This housing joins the front flange of a servo motor to the drive housing behind it, holds the stator and carries its heat away. Measured from its front face, it is 103.5 mm long; a 57.96 mm flange spigot enters 8.4 mm from the front, the stator core (60.09 mm across, 30.1 mm long) starts at 21 mm, and a 60.96 mm shield spigot enters 8 mm from the rear, with a 60 mm brake ahead of it. Both neighbours are 70 mm square at the joints. Four M4 tie screws run through on a 70 mm circle at 60°, 120°, 210° and 330°, and the 8.5 mm heads of four M5 mounting screws must pass along the outside on a 75 mm circle at 45°. The stator reacts with 2.27 N m and must stay tight with the housing at 100 °C, in a wash-down area; 3,000 are needed a year.

Everything on the outside runs the full length, so I extrude the section in 6063-T6, saw it and bore it. All three bores are cut in one chucking, which keeps flange, stator and shield in line.

The stator seat is 60.00 mm, a 0.09 mm shrink fit. Heated by 180 K, the bore grows 0.25 mm and the core drops in from the rear against a shoulder, where the bore steps down to 58 mm. At 100 °C aluminium has outgrown steel by 0.055 mm, so 0.035 mm of grip is left. Behind the seat the bore opens to 61 mm, which lets the core pass freely and clears the brake.

The corner channels start 22 mm off both centre planes with a 4.5 mm radius, 0.27 mm clear of the M5 heads. They leave 3 mm of wall at the stator and 2.5 mm at the rear bore. The tie holes are 4.5 mm. Each of two sides has two shallow grooves, 10 mm wide.

CAD program (CadQuery, mm):

```python
"""Motor housing."""

import math
import cadquery as cq


def polar(radius, *angles):
    return [(radius * math.cos(math.radians(a)), radius * math.sin(math.radians(a))) for a in angles]


FRAME = 70
FLANGE_T = 8.5
SEAM_AT = 112
CHANNEL, CHANNEL_R, RIB_EDGE_R = 22, 4.5, 0.8  # corner channels: ISO 4762 M5 heads pass along them
GROOVE_AT, GROOVE_W, GROOVE_DEPTH = 10, 10, 2.5
TIE_CIRCLE, TIE_ANGLES, TIE_HOLE = 70, (60, 120, 210, 330), 4.5
TIES = polar(TIE_CIRCLE / 2, *TIE_ANGLES)
SPIGOT_D = 58
STATOR_D = 60
STATOR_AT = 29.5
SHEETS = 86
SHEET_T = 0.35
STACK = round(SHEETS * SHEET_T, 2)
BARREL_L, REAR_BORE = SEAM_AT - FLANGE_T, 61


def turned(points):
    """Half section through (radius, z) points, revolved about z."""
    return cq.Workplane("XZ").polyline(points).close().revolve(360, (0, 0, 0), (0, 1, 0))


def barrel():
    channels = (
        cq.Workplane("XY")
        .rarray(FRAME + 2 * CHANNEL, FRAME + 2 * CHANNEL, 2, 2)
        .rect(FRAME, FRAME)
        .extrude(BARREL_L)
        .edges("|Z")
        .fillet(CHANNEL_R)
    )
    grooves = (
        cq.Workplane("XY")
        .rarray(FRAME + GROOVE_W - 2 * GROOVE_DEPTH, 2 * GROOVE_AT, 2, 2)
        .rect(GROOVE_W, GROOVE_W)
        .extrude(BARREL_L)
        .edges("|Z")
        .fillet(GROOVE_DEPTH)
    )
    return (
        cq.Workplane("XY")
        .rect(FRAME, FRAME)
        .extrude(BARREL_L)
        .cut(channels)
        .cut(grooves)
        .edges("|Z")
        .filter(lambda e: max(abs(e.Center().x), abs(e.Center().y)) > FRAME / 2 - 0.01)
        .fillet(RIB_EDGE_R)
    )


STATOR_SEAT = STATOR_AT - FLANGE_T
BARREL_BORE = [(REAR_BORE / 2 + 0.3, BARREL_L), (REAR_BORE / 2, BARREL_L - 1), (REAR_BORE / 2, STATOR_SEAT + STACK + 3), (STATOR_D / 2, STATOR_SEAT + STACK + 1),
               (STATOR_D / 2, STATOR_SEAT), (SPIGOT_D / 2, STATOR_SEAT), (SPIGOT_D / 2, 1), (SPIGOT_D / 2 + 0.4, 0)]

tie_holes = cq.Workplane("XY").pushPoints(TIES).circle(TIE_HOLE / 2).extrude(BARREL_L)

result = barrel().cut(turned([(0, BARREL_L), *BARREL_BORE, (0, 0)])).cut(tie_holes)
```
